A robot's hand rolls about its own axis while litter is sucked through the middle of it, and this part is both the shaft and the air passage. Along the axis from the wrist's centre it meets a hose swivel at 22 mm, whose spigot, 26 mm outside and 24 mm inside, is bonded in 8 mm deep; a bevel gear bored 30.2 mm that ends at 38 mm, with two opposed M3 screws at 33.5; two bearings of 30 × 42 × 7 mm from 38 to 52; a gripper body bored 34.2 mm from 57 to 138, with two opposed M4 screws at 67, square to the gear's; and a rubber lip for a 34 mm end at 150. The lip's mouth is 22 mm, and whatever passes it mustn't jam further on. Roll torque peaks at 12 N m. One goes into each of 20 robots a year.

A round shaft with a hole through it starts best as tube, so I turn it from 6061-T6 tube and leave the bore alone at 24 mm, wider than the 22 mm mouth.

The outside has two diameters. It is 30 mm from the rear end to 52 mm, for gear and bearings, and 34 mm from there on. The step stops the bearings, and the gear closes them from behind.

The swivel's seat is bored 26.1 mm wide and 8 mm deep, so its spigot continues the bore without a step where litter could catch.

The screws thread straight into the wall, 3 mm thick at the gear and 5 mm at the gripper. At 12 N m each M3 carries 12 / (2 × 0.015) = 400 N. The tube is black anodised.

The model, in build123d:

```python
"""Suction tube. The roll shaft: air passes through it from the nozzle to the hose. The swivel is let into its end, so that the bore has no step."""

from build123d import *

LEAD_IN = 0.4
BEARINGS = {"688": (8, 16, 5, 10.6), "6800": (10, 19, 5, 12.9), "6803": (17, 26, 5, 19.9), "6806": (30, 42, 7, 34)}  # bore, outside, width, over the inner ring
BLOCK_U = 38
TUBE_BORE = 24
TUBE_D = 34
TUBE_U = (22, 150)
GEAR_SCREW_U = 33.5
PALM_SCREW_U = 67
SWIVEL_SEAT = (26, 8)
X = Vector(1, 0, 0)
Y = Vector(0, 1, 0)


def on(point, normal, x_dir=None):
    """A place at point whose z looks along normal."""
    return Plane(point, x_dir=x_dir, z_dir=normal).location


def turned(*profile):
    """A solid of revolution about z, from (radius, z) corners."""
    with BuildPart() as solid:
        with BuildSketch(Plane.XZ):
            Polygon(*profile, align=None)
        revolve(axis=Axis.Z)
    return solid.part


TUBE_SEAT = BEARINGS["6806"][0] / 2

(top, end), shoulder, bore, seat, c = TUBE_U, BLOCK_U + 2 * BEARINGS["6806"][2], TUBE_BORE / 2, SWIVEL_SEAT[0] / 2 + 0.05, LEAD_IN
with BuildPart() as tube:
    add(turned((bore, top + SWIVEL_SEAT[1]), (seat, top + SWIVEL_SEAT[1]), (seat, top + c), (seat + c, top), (TUBE_SEAT - c, top), (TUBE_SEAT, top + c), (TUBE_SEAT, shoulder),
               (TUBE_D / 2, shoulder), (TUBE_D / 2, end - c), (TUBE_D / 2 - c, end), (bore, end)))
    for u, d, way in ((GEAR_SCREW_U, 3, Y), (PALM_SCREW_U, 4, X)):
        with Locations(on((0, 0, u), way)):
            Cylinder(d / 2, 2 * TUBE_D, mode=Mode.SUBTRACT)

result = tube.part
```
